A small linear motor has to show its type, force and current ratings after it has been built into a machine, where it is seen from one side only. The marking goes on the motor's plain, nickel-plated cylindrical wall, 60 mm in diameter and flat along the axis from 0.5 to 36 mm above the base, and it must not peel from that curve in dry, warm service. Cables hang down the rear half of the wall, which must stay free; 800 motors are built a year.

Self-adhesive polyester suits a warm, dry metal wall and needs no fixing holes in it. The label is 0.1 mm thick. Bent to a 30 mm radius, its surface stretches by only 0.05 / 30 = 0.17%, so it has little tendency to spring off.

It measures 45 × 10 mm. Round the 60 mm wall, 45 mm covers 86 degrees, so its whole length can be seen from the front and the rear half stays clear for the cables. The 10 mm height fits easily on the 35.5 mm of plain wall and leaves room to place it by hand.

A steel-rule die cuts the plain rectangle. That is a cheap tool, and reasonable for 800 pieces.

CAD program (build123d, mm):

```python
"""Label. Self-adhesive rating label, as it lies on the motor's wall. Z = 0 is its lower edge, 14 mm above the motor's base."""

import math
from build123d import *

POT_D = 60
LABEL_L = 45
LABEL_H = 10
LABEL_T = 0.1
LABEL_ARC = math.degrees(LABEL_L / (POT_D / 2 + LABEL_T / 2))

with BuildPart() as label:
    with BuildSketch(Plane.XZ), Locations((POT_D / 2, 0)):
        Rectangle(LABEL_T, LABEL_H, align=(Align.MIN, Align.MIN))
    revolve(axis=Axis.Z, revolution_arc=LABEL_ARC)

result = label.part
```
